- On a mower's rotor, each pair of swinging blades hangs on a bolt between two of these lugs.
- Datum: the rotor's axis.
- The lug is welded to a steel tube, 76.1 mm outside.
- The M12 bolt runs parallel to the axis, 69 mm from it. Its head or nut, 18 mm across flats, bears on the lug's outer face.
- Between the two lugs sits a 13 mm long bush that carries the blades. The blades' eyes are rounded to 20 mm radius about the bolt.
- Steady pull: 1.6 kN outward on each lug at 2,928 rpm, from blades, bush and bolt. Stones and stumps add heavy blows along the direction of rotation.
- 9,200 a year, so every second of handling counts.

At 9,200 a year the lug should be a flat laser-cut blank with nothing done to it afterwards. I use 6 mm S355, which welds readily to the rotor tube.

The foot is cut to the tube's radius, so the lug seats itself in the fixture at the right height. It spreads over 68 degrees of the tube, a chord of about 43 mm, and narrows toward the bolt.

The steady pull hardly matters: beside the hole there are (38 − 12.5) × 6 = 153 mm² of steel, or about 10 MPa. The wide foot is there for blows. Where the lug leaves the tube, 31 mm below the bolt, it is still 41.8 mm wide. Its modulus there is 6 × 41.8² / 6 = 1,747 mm³, so the lug yields only at about 20 kN along the direction of rotation.

The outer end has a 19 mm radius, just inside the blades' rounded eyes, and supports the whole bolt head. The hole is 12.5 mm, close on the bolt so that it doesn't hammer.

The model, in build123d:

```python
"""Flail lug."""

import math
from build123d import *

TUBE_D = 76.1
FLAIL_R = 69
LUG_T = 6
LUG_R = 19
FLAIL_BOLT = 12


def polar(radius, angle, centre=(0, 0)):
    return (centre[0] + radius * math.cos(math.radians(angle)), centre[1] + radius * math.sin(math.radians(angle)))


with BuildPart() as lug:
    with BuildSketch():
        Polygon(polar(TUBE_D / 2, -34), polar(LUG_R, -81, (FLAIL_R, 0)), polar(LUG_R, 81, (FLAIL_R, 0)), polar(TUBE_D / 2, 34), align=None)
        Circle(TUBE_D / 2, mode=Mode.SUBTRACT)
        with Locations((FLAIL_R, 0)):
            Circle(LUG_R)
            Circle(FLAIL_BOLT / 2 + 0.25, mode=Mode.SUBTRACT)
    extrude(amount=LUG_T / 2, both=True)

result = lug.part
```
